Forty-eight of these contacts sit in a vacuum pump's cable plug, 96,000 a year, and each must grip a 1.0 mm pin and pass up to 1.5 A. Measured back from the contact's mouth, soft rubber with 1.6 mm holes surrounds it up to 8 mm, and a rigid plastic disc is moulded round it from 8 to 11 mm, which must hold it against about 100 / 52 = 1.9 N of mating force. Behind the disc a wire of up to AWG20 is soldered on, inside a space 1.8 mm across that ends at 16 mm; the nearest contacts are 3.3 mm apart between centres, need at least 1 mm of insulation for a 1,500 V AC test, and work at 0 to 60 C.

The contact has to spring, so it is phosphor bronze, and at 96,000 a year it is cold headed, with its slots sawn afterwards and gold plated over nickel.

The mouth is bored 0.75 mm, 0.25 mm smaller than the pin, and a 0.5 mm slit divides it. Behind it a 7 mm saw, 1.1 mm thick, cuts in from both sides until the cuts meet. This leaves two tines 0.35 mm thick. Only the lips at the mouth touch the pin. It rides on the corners between bore and slit, 0.28 mm to either side of the lip's middle, so each tine bends out by √(0.5² - 0.28²) - 0.25 = 0.16 mm. Over a free length of 5 mm, with the tine's outer face 0.21 mm from its neutral axis, that stresses the root to 3 x 110,000 x 0.16 x 0.21 / 5² = 440 MPa, so the wire must be hard drawn and yield above 500 MPa. A 1.35 mm lead-in catches a pin that is off centre, and the soft rubber gives way as the tines open.

The body is 1.8 mm across and 15.5 mm long. A 2.3 mm collar, 0.8 mm thick, lies inside the disc with at least 1 mm of plastic on either side, and leaves 1.0 mm to the next collar. The solder cup is 1.1 mm wide and 3 mm deep, within three diameters for the heading punch, and a 0.6 mm slot vents it.

The model, in CadQuery:

```python
"""Signal socket."""

import cadquery as cq

PLAY = 0.1
SIGNAL = (1, 1.8, 2.3, 1.1)
COLLAR_L = 0.8
CUP_L = 3
CUP_SLOT_W, CUP_SLOT_L = 0.6, 1.7  # a slot across each cup vents it and shows the solder
SOCKET_L, SOCKET_TAIL, SOCKET_DEPTH = 10, 5.5, 2.2
WINDOW_D, WINDOW_Z, WINDOW_OFF, SPREAD, LEAD_IN = 7, 3.8, 1.7, 0.25, 0.3


def solder_cup(contact, mouth, cup):
    """A slotted hole under the plane of its mouth."""
    slot = cq.Workplane("XY", origin=(0, 0, mouth)).box(2 * cup, CUP_SLOT_W, 2 * CUP_SLOT_L)
    return contact.faces(">Z").workplane(origin=(0, 0, mouth)).hole(cup, CUP_L).cut(slot)


def socket(tip, body, collar, cup):
    """The slit mouth at z = 0 is narrower than the pin; a window behind it leaves two spring tines."""
    ring = cq.Workplane("XY", origin=(0, 0, SOCKET_L - COLLAR_L)).circle(collar / 2).extrude(COLLAR_L)
    contact = (
        cq.Workplane("XY")
        .circle(body / 2)
        .extrude(SOCKET_L + SOCKET_TAIL)
        .union(ring)
        .faces("<Z")
        .workplane(origin=(0, 0, 0))
        .hole(tip - SPREAD, SOCKET_DEPTH)
        .faces("<Z")
        .edges(cq.selectors.RadiusNthSelector(0))
        .chamfer(LEAD_IN)
    )
    contact = solder_cup(contact, SOCKET_L + SOCKET_TAIL, cup)
    contact = contact.cut(cq.Workplane("XY").box(collar, tip / 2, 2 * SOCKET_DEPTH))
    for side in (-1, 1):
        window = (
            cq.Workplane("XZ")
            .center(side * (body / 2 + WINDOW_OFF), WINDOW_Z)
            .circle(WINDOW_D / 2)
            .extrude((tip + PLAY) / 2, both=True)
        )
        contact = contact.cut(window)
    return contact


result = socket(*SIGNAL)
```
